Six single-core supply cables, about 310 A each at 50 Hz, enter a cabinet through an opening in its steel floor. This plate closes the opening and holds the cables' glands. Datum: middle of the opening, x right, y to the rear.

- Opening 626 × 72 mm.
- Cables stand at x ±45, ±135 and ±225, y 0, in M40 glands.
- Each cable arrives with its gland and a crimped lug already on, and the lug won't pass the gland's hole. Cables go in from the front. A separate closing piece may be used.
- A signal cable needs an M20 gland at x −290, y 0.
- An M12 bolt at x 290, y 0 bonds the plate to earth.
- M5 threads in the floor: (±180, 44), (±300, −44) and, for a closing piece, (±180, −44).

Yearly need: 200.

Each hole surrounds a single conductor, so a steel plate would heat up in its alternating field. I take 3 mm aluminium, which is non-magnetic, and laser-cut it flat. There is nothing to fold and nothing to coat.

A finished cable can't be threaded through a closed hole. The plate is therefore cut away in front of the cables, from x −270 to 270 and forward of y = 0. What remains of each 40.3 mm hole is its rear half. The cable is laid in sideways, and a closing piece with the front halves then completes the holes.

Outside it measures 650 × 104 mm, which laps the opening by 12 mm at the ends and 16 mm along the sides. The two ends keep their full depth. They hold the 20.3 mm signal hole on the left and the 13.5 mm bond hole on the right, so neither connection is disturbed when the front is open. Two screws behind and one at each front corner hold the plate.

The part in CadQuery (millimetres):

```python
"""Gland plate."""

import cadquery as cq

CLEAR = {3: 3.4, 4: 4.5, 5: 5.5, 6: 6.6, 8: 9, 12: 13.5}
GLAND_PITCH = 90
GLAND_PLATE = (650, 104, 3)
GLAND_HOLE = 40.3
GLAND_BOND = (290, 0)
GLAND_XS = [GLAND_PITCH * (k - 2.5) for k in range(6)]
SIGNAL_GLAND = (-290, 0)
GLAND_STRIP = 6 * GLAND_PITCH
GLAND_SCREW_Y = 44
GLAND_SCREWS = [(s * x, t * GLAND_SCREW_Y) for x, t in ((2 * GLAND_PITCH, 1), (300, -1), (2 * GLAND_PITCH, -1)) for s in (-1, 1)]  # the last two hold the strip


def gland_blank():  # non-magnetic; holes for EN 62444 glands M40 and M20
    wide, deep, thick = GLAND_PLATE
    return (
        cq.Workplane("XY")
        .rect(wide, deep)
        .extrude(thick)
        .edges("|Z")
        .fillet(5)
        .faces(">Z")
        .workplane(origin=(0, 0, 0))
        .pushPoints([(x, 0) for x in GLAND_XS])
        .hole(GLAND_HOLE)
        .pushPoints([SIGNAL_GLAND])
        .hole(20.3)
        .pushPoints(GLAND_SCREWS)
        .hole(CLEAR[5])
        .pushPoints([GLAND_BOND])
        .hole(CLEAR[12])
    )


_, deep, thick = GLAND_PLATE
strip = cq.Workplane("XY").center(0, -deep / 4).rect(GLAND_STRIP, deep / 2).extrude(thick)

result = gland_blank().cut(strip)
```
